Two clamp frames of 9.53 mm plate carry an underwater thruster, and this part joins their feet so that both lie in one plane, 45 mm apart, until the vehicle's face takes over. The frames' facing sides are 35.47 mm apart. Measured from each of these sides into the frame, there is a pocket 10 mm wide with a round end, 8.2 mm long and 5.2 mm deep from the mounting face, with an M3 thread in its floor 3.2 mm in. Nothing may stand above the mounting face; the part lives in salt water, sees handling loads only, and 400 are needed a year.

The load is small, so the pockets set the shape. I cut a straight bar with round ends from 4.76 mm (3/16 inch) plate of 316 by laser; it needs no bending and no tooling. It is 9.8 mm wide, which leaves 0.1 mm a side in the pockets, enough to slip in. Over the 3.2 mm from the pocket's mouth to the screw, that play lets each frame turn almost 2 degrees, so the bar alone does not hold the frames square: both are slid onto the thruster's housing, which squares them, and their feet are laid on a flat plate, which brings them into one plane, before the two screws are tightened through holes in that plate. The holes are 35.47 + 2 x 3.2 = 41.87 mm apart.

In a 5.2 mm pocket the plate lies 0.44 mm below the mounting face, so the vehicle touches only the machined feet. Heads must not stand out either, so both holes are countersunk at 90 degrees for M3, a little deeper than the head. The countersinks leave about 1.4 mm of metal on each side. They are drilled in a jig, since their distance sets that of the frames. Tumbling, polishing and passivating finish it for salt water.

The part in build123d (millimetres):

```python
"""Bracket spine."""

from build123d import *

FRAME_T = 9.53
FRAME_Z = [-24.5, -69.5]
SPINE_W, SPINE_T = 9.8, 4.76  # 3/16 inch plate
SPINE_LAP = 3.2
SPINE_HOLE_D = 3.4
SPINE_HEAD_D = 6.72
SPINE_SINK = 0.1
SPINE_L = FRAME_Z[0] - FRAME_Z[1] - FRAME_T + 2 * SPINE_LAP  # from screw to screw
SPINE_HOLES = [Pos(x, 0, SPINE_T) for x in (-SPINE_L / 2, SPINE_L / 2)]


def spine_outline():
    with BuildSketch(mode=Mode.PRIVATE) as outline:
        SlotCenterToCenter(SPINE_L, SPINE_W)
    return outline.sketch


with BuildPart() as spine:
    extrude(spine_outline(), SPINE_T)
    with Locations(*SPINE_HOLES):
        CounterSinkHole(SPINE_HOLE_D / 2, SPINE_HEAD_D / 2 + SPINE_SINK, SPINE_T, 90)

result = spine.part
```
